- One of four rotors on a 53 g quadcopter; this hand turns anticlockwise seen from above. The other two turn clockwise, and users must be able to tell the hands apart.
- Datum: on the shaft's axis, 0.8 mm below the shaft's end.
- Shaft: 1.0 mm across, plain steel. Beginners change rotors by hand.
- Motor pod ends 2.9 mm below the datum; the craft's roof, over which the blades fold, 1.6 mm below. The next rotor's axis is 77 mm away.
- Thrust: 13.3 g in hover, at least 20 g at full power.
- Motor: 0.8 mN m continuously, 1.2 mN m briefly, up to 25,000 rpm.
- Blades hit walls and furniture.
- Our moulds fill no wall under 0.7 mm.
- 400,000 a year.

Polypropylene suits blades that hit furniture: it bends and springs back. The rotor is 55 mm across, which leaves 22 mm to its neighbour's disc.

Each blade is a cambered aerofoil, widest at 7.2 mm around the middle of its length. The blade angle falls from 27° at the hub to 9° at the tip, because the tip moves faster. The sections are 0.95 to 0.7 mm thick, with only their edges thinner; a thinner tip would cost less torque, but the mould wouldn't fill it. I estimate 28 g for 1.33 mN m at 27,000 rpm. Scaled with speed squared, hover takes 0.63 mN m and 20 g takes 0.95, so full power is for short bursts. A thrust stand must confirm this.

The hub's bore is 0.95 mm, a press fit with a lead-in, and a web across it stops the shaft at the right depth. One pip on each blade marks this hand.

CAD program (FreeCAD, mm):

```python
"""Propeller A."""

import math
import FreeCAD as App
import Part
from FreeCAD import Vector

WALL = 1.0
MOTOR_FACE = 26
MOTOR_SHAFT_OUT = 5
PROP_Z = 30.2
PROP_HUB_D, PROP_HUB_BELOW, PROP_HUB_ABOVE, PROP_HUB_R = 3.8, 2.2, 3.7, 1.1
PROP_BORE = 0.95
PROP_WEB = MOTOR_FACE + MOTOR_SHAFT_OUT - PROP_Z  # the bore's floor, on which the shaft stops
BLADE_CAMBER, BLADE_NOSE, BLADE_TAIL = 0.05, 0.15, 0.25  # camber as a share of the width; the lands at the nose and at the trailing edge
BLADE_SECTION = ((0.02, 0.5), (0.07, 0.85), (0.3, 1), (0.7, 0.95), (0.87, 0.72))  # share of the width from the nose, and of the swell over the lands
BLADE_ROWS = (  # radius, width in plan, blade angle, and thickness measured upright, which keeps the least wall that fills out to the tip
    (1, 2.9, 27, 1.1), (3.5, 4.3, 24, 0.95), (6.5, 5.7, 20.5, 0.85), (10, 6.7, 17, 0.8), (13.5, 7.2, 14.5, 0.8), (17, 7.2, 12.5, 0.8),
    (20.5, 6.7, 11, 0.8), (23.5, 5.6, 10, 0.78), (25.7, 3.9, 9.5, 0.75), (26.9, 2.3, 9, 0.75), (27.5, 0.8, 9, 0.7),
)
PIP_D, PIP_HEIGHT, PIP_PITCH, PIP_R = 0.8, 0.2, 1.5, 4.2


def tan(degrees):
    return math.tan(math.radians(degrees))


def pillar(diameter, start, end, draft):
    """A round boss or core pin on the z axis, of that diameter at start, narrowing toward end."""
    height = end - start
    return Part.makeCone(diameter / 2, diameter / 2 - height * tan(draft), height, Vector(0, 0, start))


def camber_line(width, angle, share):
    """y and z on the middle line of a blade's section, at that share of its width from the nose."""
    y = width * (0.5 - share)
    return y, y * tan(angle) + 4 * BLADE_CAMBER * width * share * (1 - share)


pips = 1

sections = []
for radius, width, angle, thick in BLADE_ROWS:
    stations = ((0, 0), *BLADE_SECTION, (1, 0))
    lands = [BLADE_NOSE + (BLADE_TAIL - BLADE_NOSE) * share for share, _ in stations]
    depths = [land + swell * (thick - land) for land, (_, swell) in zip(lands, stations)]
    middle = [camber_line(width, angle, share) for share, _ in stations]
    back, face = ([Vector(radius, y, z + side * depth / 2) for (y, z), depth in zip(middle, depths)] for side in (1, -1))
    back_curve, face_curve = Part.BSplineCurve(), Part.BSplineCurve()
    back_curve.interpolate(back)
    face_curve.interpolate(face)
    sections.append(Part.Wire([
        back_curve.toShape(),
        Part.LineSegment(back[-1], face[-1]).toShape(),
        face_curve.toShape(),
        Part.LineSegment(face[0], back[0]).toShape(),
    ]))
blade = Part.makeLoft(sections, True, False, False, 8)
for k in range(pips):
    radius, width, angle, thick = BLADE_ROWS[1]
    level = camber_line(width, angle, 0.5)[1]
    pip = pillar(PIP_D, level, level + thick / 2 + PIP_HEIGHT, 5)
    blade = blade.fuse(pip.translated(Vector(PIP_R + k * PIP_PITCH, 0, 0)))

radius, bore, band = PROP_HUB_D / 2, PROP_BORE / 2, 1.2
# the hub's top corner is rounded in the profile
corner = Vector(radius - 0.08, 0, PROP_HUB_ABOVE)
down = (Vector(radius, 0, band) - corner).normalize()
reach = PROP_HUB_R / math.tan(down.getAngle(Vector(-1, 0, 0)) / 2)
round_start = corner + down * reach
round_end = corner - Vector(reach, 0, 0)
centre = round_end - Vector(0, 0, PROP_HUB_R)
round_middle = centre + (corner - centre).normalize() * PROP_HUB_R
outline = Part.makePolygon([
    round_end,
    Vector(bore, 0, PROP_HUB_ABOVE),
    Vector(bore, 0, PROP_WEB + WALL),
    Vector(0, 0, PROP_WEB + WALL),
    Vector(0, 0, PROP_WEB),
    Vector(bore, 0, PROP_WEB),
    Vector(bore, 0, 0.3 - PROP_HUB_BELOW),
    Vector(bore + 0.3, 0, -PROP_HUB_BELOW),
    Vector(radius - 0.05, 0, -PROP_HUB_BELOW),
    Vector(radius, 0, -band),
    Vector(radius, 0, band),
    round_start,
])
profile = Part.Wire(outline.Edges + [Part.Arc(round_start, round_middle, round_end).toShape()])
hub = Part.Face(profile).revolve(Vector(0, 0, 0), Vector(0, 0, 1), 360)

result = hub.fuse([blade, blade.rotated(Vector(0, 0, 0), Vector(0, 0, 1), 180)])
Part.show(result)
```
